- Holds a pool robot's lid to its tub, one on each side; opened by a finger at about 10 to 15 N.
- Datum: hinge axis, at mid-length; y outward, z up.
- Hinge pin: 3 mm. The lid carries it on both sides of two gaps, 6.8 mm wide, at x = ±27.
- The lid's pin cradles reach y = 3.7, and its springs beside them 3.3.
- Tub ledge: flat underside at z = -10.5, 44 mm long, from y = -0.9 to 0.9; its front is at y = 2.1.
- Tub wall: y = -6.5.
- Click beads on the tub: x = ±35.5, y = -2.9, z = -11.4, radius 0.8.
- Open stop: lid step at z = 3.75, behind the axis.
- Recess: 90 mm long; room outward to y = 25.
- Load: 45 N downward from the tub. Chlorinated water.
- 60,000 a year.

Carrying and clicking want opposite things, so I separate them: a stiff hook takes the tub, and two springs hold the latch shut.

The hook is 40 mm wide and 2.6 mm thick. The ledge bears straight below the hinge, so the load doesn't swing the latch open. From the ledge to the plate the lever is at most 5.2 mm: 45 x 5.2/45 mm³ = 5 MPa. The hook's tip meets the tub's wall as the shut stop.

Each spring tongue is 10 mm wide, 1.55 mm thick and about 11 mm long. It gives 0.6 mm behind its bead, at 1.1% strain and roughly 9 N. The nose has a gentle front and a steep back, so shutting is easier than opening. The force at the lip is to be tested.

ABS is stiff enough and moulds all this in one piece. The 84 mm plate ends in an outward lip for the finger, and two 6 mm ears take the pin in 3.2 mm bores.

The part in FreeCAD (millimetres):

```python
"""Latch."""

import math

import FreeCAD as App
import Part
from FreeCAD import Vector

DRAFT = 1.5
LEAST_DRAFT = 0.7
PIN_DRAFT = 0.55
RECESS_Y = 129
LEDGE_Z = 61.7
HINGE_Y = 135.5
HINGE_Z = 72.2
HINGE_D = 3
EAR_X = 27
EAR_W = 6
LATCH_L = 84
HOOK_HALF, HOOK_T = 20, 2.6
TONGUE_X0, TONGUE_X1, TONGUE_Z, TONGUE_T, TONGUE_ROOT = 30.5, 40.5, -13, 1.55, 7.2  # from the hinge
NOSE_CREST = (-4, -11.2)


def tan(degrees):
    return math.tan(math.radians(degrees))


def box(x0, x1, y0, y1):
    return [(x0, y0), (x1, y0), (x1, y1), (x0, y1)]


def about(x, y, length, width):
    return box(x - length / 2, x + length / 2, y - width / 2, y + width / 2)


def outline(points, radius=0, z=0, inset=0):
    """A closed outline at height z through the points, set in by inset, with rounded corners."""
    radii = list(radius) if isinstance(radius, (list, tuple)) else [radius] * len(points)
    spots = [Vector(*p, z) for p in points]
    if sum(a.cross(b).z for a, b in zip(spots, spots[1:] + spots[:1])) < 0:
        spots, radii = spots[::-1], radii[::-1]
    turns = []
    for before, spot, after, r in zip(spots[-1:] + spots, spots, spots[1:] + spots[:1], radii):
        a, b = (before - spot).normalize(), (after - spot).normalize()
        half, convex, middle = a.getAngle(b) / 2, math.copysign(1, b.cross(a).z), (a + b).normalize()
        spot, r = spot + middle * (convex * inset / math.sin(half)), r and max(r - convex * inset, 0.3)
        turns.append((spot + a * (r / math.tan(half)), spot + middle * (r / math.sin(half) - r), spot + b * (r / math.tan(half)), r))
    edges = []
    for (start, middle, end, r), following in zip(turns, turns[1:] + turns[:1]):
        if r:
            edges.append(Part.Arc(start, middle, end).toShape())
        edges.append(Part.LineSegment(end, following[0]).toShape())
    return Part.Wire(edges)


def stack(*outlines):
    """A ruled loft through the outlines, whose flat sides are true planes."""
    faces = []
    for face in Part.makeLoft(list(outlines), True, True).Faces:
        if isinstance(face.Surface, Part.BSplineSurface):
            corners = [v.Point for v in face.OuterWire.OrderedVertexes]
            face = Part.Face(Part.makePolygon(corners + corners[:1]))
        faces.append(face)
    skin = Part.makeCompound(faces)
    skin.sewShape()
    return Part.makeSolid(skin.Shells[0])


def prism(points, z0, z1, radius=0, draft=DRAFT, inset=0):
    """The outline at z0, drawn to z1; it narrows on the way by the draft."""
    base = outline(points, radius, z0, inset)
    if not draft:
        return Part.Face(base).extrude(Vector(0, 0, z1 - z0))
    return stack(base, outline(points, radius, z1, inset + abs(z1 - z0) * tan(draft)))


def on_xz(shape):
    """From XY to the XZ plane; the shape's z becomes -y."""
    return shape.transformed(App.Placement(Vector(), App.Rotation(Vector(1, 0, 0), 90)).toMatrix())


def on_yz(shape):
    """From XY to the YZ plane; the shape's z becomes x."""
    return shape.transformed(App.Placement(Vector(), App.Rotation(Vector(1, 1, 1), 120)).toMatrix())


def along(points, x0, x1, radius=0):
    """An end outline (y, z), drawn straight along x."""
    return on_yz(prism(points, x0, x1, radius, 0))


def tongue():
    """The detent's spring at the latch's +x end; its nose has a gentle lead-in and a steep back."""
    (y, z), tip, low = NOSE_CREST, RECESS_Y - HINGE_Y + 0.5, TONGUE_Z - TONGUE_T
    root = [(TONGUE_ROOT + 2, TONGUE_Z), (TONGUE_ROOT - 2, TONGUE_Z + 2.5), (TONGUE_ROOT - 1.9, TONGUE_Z)]
    side = [*root, (y + (z - TONGUE_Z) / tan(63), TONGUE_Z), (y, z), (tip, z - (y - tip) * tan(15)), (tip, low + 0.13), (TONGUE_ROOT + 2, low - 0.04)]
    middle = (TONGUE_X1 - TONGUE_X0) / 2
    blade = on_yz(prism(side, TONGUE_X0, TONGUE_X1, [0, 0, 0.8, 0.4, 0.4, 0.4, 0.4, 0], PIN_DRAFT, -middle * tan(PIN_DRAFT)))
    return blade.common(on_xz(prism(box(TONGUE_X0, TONGUE_X1, -20, 0), -10, 8, draft=LEAST_DRAFT)))


def make_latch():
    """x along the hinge, y outward, z up; the origin is on the hinge."""
    paddle = [(139.8, 77.3), (139.8, 61), (144.2, 56.4), (150.5, 54.6), (151.2, 57.1), (145.6, 58.7), (142.4, 62.2), (142.4, 77.3)]
    top, tip = LEDGE_Z - HINGE_Z - 0.1, RECESS_Y - HINGE_Y - 0.05
    latch = along([(y - HINGE_Y, z - HINGE_Z) for y, z in paddle], -LATCH_L / 2, LATCH_L / 2, [0.8, 7, 6, 1, 1, 4, 5, 1.4])
    latch = latch.common(on_xz(prism(box(-LATCH_L / 2 + 0.2, LATCH_L / 2 - 0.2, -22, 5.7), -2, -24, [0, 0, 6, 6], 1)))
    latch = latch.common(prism(box(-LATCH_L / 2, LATCH_L / 2, 0, 16), -20, 8, [0, 0, 6, 6], 0))
    # the stiff hook carries the tub, and its tip is the stop when shut
    hook = [(6.4, top + 1.4), (4.45, top + 1.4), (4.3, top + 0.05), (tip + 1.5, top - 0.1), (tip, top - 0.9), (tip, top - HOOK_T + 0.15), (7.5, top - HOOK_T)]
    hook = along(hook, -HOOK_HALF, HOOK_HALF, [0, 0, 1, 0, 0.4, 0.4, 0])
    latch = latch.fuse(hook.common(on_xz(prism(box(-HOOK_HALF, HOOK_HALF, -20, 0), -8, 8, draft=1)))).removeSplitter()
    spring = tongue()
    latch = latch.fuse([spring, spring.mirror(Vector(0, 0, 0), Vector(1, 0, 0))]).removeSplitter()
    for x in (-EAR_X, EAR_X):  # ears
        ear = on_xz(prism(about(x, 0, EAR_W, 7.2), -5.6, 3.6, draft=1))
        ear = ear.common(along(box(-3.6, 9, -3.5, 3.5), x - 4, x + 4, [3.4, 0, 0, 3.4]))
        latch = latch.fuse(ear).removeSplitter()
    pin = Part.makeCylinder((HINGE_D + 0.2) / 2, 2 * LATCH_L, Vector(-LATCH_L, 0, 0), Vector(1, 0, 0))
    return latch.cut(pin).removeSplitter()


result = make_latch()
Part.show(result)
```
